Between the hollow reducer that turns a vacuum robot's arms and the hub on its main shaft, this part must pass 50 N m without play, yet give 0.15 mm along the axis when the frame outgrows the shaft in an 80 °C bake. The reducer's output face has a 40 mm recess, 1 mm deep, and twelve M4 threads on a 57 mm circle, and a 35 mm input shaft stands 1 mm proud of it and turns at its own speed; the hub's 112 mm flange lies 11 mm above that face, with eight M4 screws on a 103 mm circle and a 94 mm spigot that reaches 1 mm down. A motor stands 59 mm from the axis, the surroundings are air, and 150 pieces are needed a year.

The part must be stiff in twist and soft along its axis, which a thin flat ring is. The web is 0.8 mm thick and 14 mm wide, between a 66 mm boss and a rim with a 94 mm opening.

- Twist: 50,000 / (2π × 33² × 0.8) = 9 MPa of shear at the boss.
- Bake: 80,500 × 0.8³ × 2π × 40 × 0.15 / 14³ = 570 N along the axis. A web twice as thick would push eight times as hard.
- Bending at the boss: 3 × 80,500 × 0.8 × 0.15 / 14² × 40/33 = 180 MPa. 7075-T6 yields near 500, and 1 mm fillets ease both corners.

The boss is 5 mm thick, so its 4 mm screw heads end 1 mm under the hub's spigot. A 37 mm bore clears the input shaft by 1 mm all round.

It is turned from bar. The web comes last, with the rim held all round, because it would give way under the tool if it were thinned earlier.

CAD program (CadQuery, mm):

```python
"""Turn diaphragm. Its thin web passes the torque without play, and gives along the axis and in tilt, so the main bearing alone locates the shaft."""

import cadquery as cq

REDUCER_25 = dict(flange=115, thick=9, circle=102, m=4, body=90, depth=27.5, out_z=21, length=55.5, bore=29, shaft=35,
                  out_d=76, out_circle=57, in_d=42, in_circle=35.5)
REDUCER_SCREWS = 12
TURN_DIAPHRAGM = dict(outside=112, boss=66, thick=5, web=0.8, room=94, high=11, circle=103, screws=8)
CLEARANCE = {1.6: 1.8, 2: 2.4, 3: 3.4, 4: 4.5, 5: 5.5, 6: 6.6}

outside, boss, thick, web, room, top = (TURN_DIAPHRAGM[size] for size in ("outside", "boss", "thick", "web", "room", "high"))
bore = REDUCER_25["shaft"] + 2  # clears the input shaft
spigot = REDUCER_25["shaft"] + 4.96  # centres it on the reducer

diaphragm = (
    cq.Workplane("XZ")
    .moveTo(bore / 2, -0.8)
    .lineTo(spigot / 2, -0.8)
    .lineTo(spigot / 2, 0)
    .lineTo(boss / 2, 0)
    .lineTo(boss / 2, thick - web - 1)
    .tangentArcPoint((1, 1))
    .lineTo(outside / 2, thick - web)
    .lineTo(outside / 2, top)
    .lineTo(room / 2, top)
    .lineTo(room / 2, thick + 1)
    .tangentArcPoint((-1, -1))
    .lineTo(bore / 2, thick)
    .close()
    .revolve(360, (0, 0, 0), (0, 1, 0))
)

# screws to the reducer's output
diaphragm = (
    diaphragm.copyWorkplane(cq.Workplane("XY", origin=(0, 0, thick)))
    .polarArray(REDUCER_25["out_circle"] / 2, 0, 360, REDUCER_SCREWS)
    .hole(CLEARANCE[REDUCER_25["m"]], thick)
)

# screws in the rim
diaphragm = (
    diaphragm.copyWorkplane(cq.Workplane("XY", origin=(0, 0, top)))
    .polarArray(TURN_DIAPHRAGM["circle"] / 2, 0, 360, TURN_DIAPHRAGM["screws"])
    .hole(4, top)
)

result = diaphragm
```
